Job: seal the top rim of a radiator neck under its cap, and also the cap's own centre hole.

Datum: the flat spring disc behind the part, 39 mm across.
- Neck lip: 30 to 36 mm in diameter, pressed on with roughly 80 N.
- Centre pin: 5.4 mm in diameter. Coolant must not creep along it.
- A metal boss about 8 mm across clamps the part round the pin, its face 1.2 mm from the datum.
- Back pressure: 30 kPa at most.
- Medium: equal parts of glycol and water, -40 to 130 °C.
- The cap may sit slightly off centre on the neck.
- 500,000 a year, at low cost.

EPDM suits hot glycol and water. All the sealing faces are level, so a plain flat ring will do, cut from cured sheet on a steel-rule die without a mould.

The 1.5 mm thickness follows from the clamp: squeezed to 1.2 mm, the rubber is compressed by 20%, enough to seal without crushing it. The 5 mm bore stretches by 8% over the 5.4 mm pin and grips it. At 38.6 mm across, the ring passes the lip by 1.3 mm a side, which covers an off-centre cap, and the 39 mm disc still backs it to the edge.

The part in CadQuery (millimetres):

```python
"""Upper gasket."""

import cadquery as cq

UPPER_T, UPPER_D = 1.5, 38.6  # covers the neck's 3 mm lip round its 30 mm bore
UPPER_BORE = 5

result = (
    cq.Workplane("XY")
    .circle(UPPER_D / 2)
    .circle(UPPER_BORE / 2)
    .extrude(UPPER_T)
)
```
